- Purpose: reaches out sideways from a robot cell's base, shows where a floor pallet stands, and steadies the cell through a floor bolt at its outer end.
- One left and one right in each cell; 400 a year.
- Datum: the cell's middle. The beam starts at 320 mm and ends at 1,864 mm, where a 6 mm steel foot is welded on.
- It slides into a sleeve that is 92 wide and 142 high inside and ends at 800 mm. Its top bears on the sleeve's roof. Nuts in the sleeve's front wall need its lowest 42 mm near the end.
- Five M8 screws come through the sleeve's front wall at 350, 437, 524, 611 and 698 mm, 61 mm below the roof.
- Load: 0.6 kN up or down at the floor bolt, 1,906 mm out.
- Pallet trucks pass close by.

The beam must slide in a tube and take bending outside it, so it is a tube itself: S235, 100 x 80 x 4, sawn to 1,544 mm. That leaves 12 mm of play across the sleeve until the screws pull the beam against the front wall. Its height leaves the 42 mm that the sleeve's own nuts need.

The load gives 600 N x 1,208 mm = 725 Nm at the outermost screws, or about 19 MPa.

The screws can't be reached from inside a closed tube, so each enters a rivet nut in an 11 mm hole. The five holes are drilled through both side walls. Turned end for end, the same piece then fits the left and the right side, and only the wall that faces front gets nuts. One drilling jig serves all 400.

CAD program (CadQuery, mm):

```python
"""Locating beam."""

import cadquery as cq

DECK_Z = 170
SLEEVE = (150, 100, 4)
BEAM = (100, 80, 4)
BEAM_START = 320
BEAM_END = 1870
BEAM_FOOT_T = 6
BEAM_SCREW_X, BEAM_SCREW_Z = [350 + 87 * k for k in range(5)], 105
RIVET_NUT = {6: (9, 14), 8: (11, 17)}  # flush rivet nuts: hole, length


def box_tube(size, length):
    """A rectangular tube along x about its middle."""
    high, wide, wall = size
    bore = (
        cq.Workplane("XY")
        .box(length, wide - 2 * wall, high - 2 * wall)
        .edges("|X")
        .fillet(wall)
    )
    return cq.Workplane("XY").box(length, wide, high).edges("|X").fillet(2 * wall).cut(bore)


BEAM_Z = DECK_Z - SLEEVE[2] - BEAM[0] / 2
BEAM_MIDDLE = (BEAM_START + BEAM_END - BEAM_FOOT_T) / 2


def make_locating_beam():
    holes = (
        cq.Workplane("XZ")
        .pushPoints([(x - BEAM_MIDDLE, BEAM_SCREW_Z - BEAM_Z) for x in BEAM_SCREW_X])
        .circle(RIVET_NUT[8][0] / 2)
        .extrude(BEAM[1], both=True)
    )
    return box_tube(BEAM, BEAM_END - BEAM_FOOT_T - BEAM_START).cut(holes)


result = make_locating_beam()
```
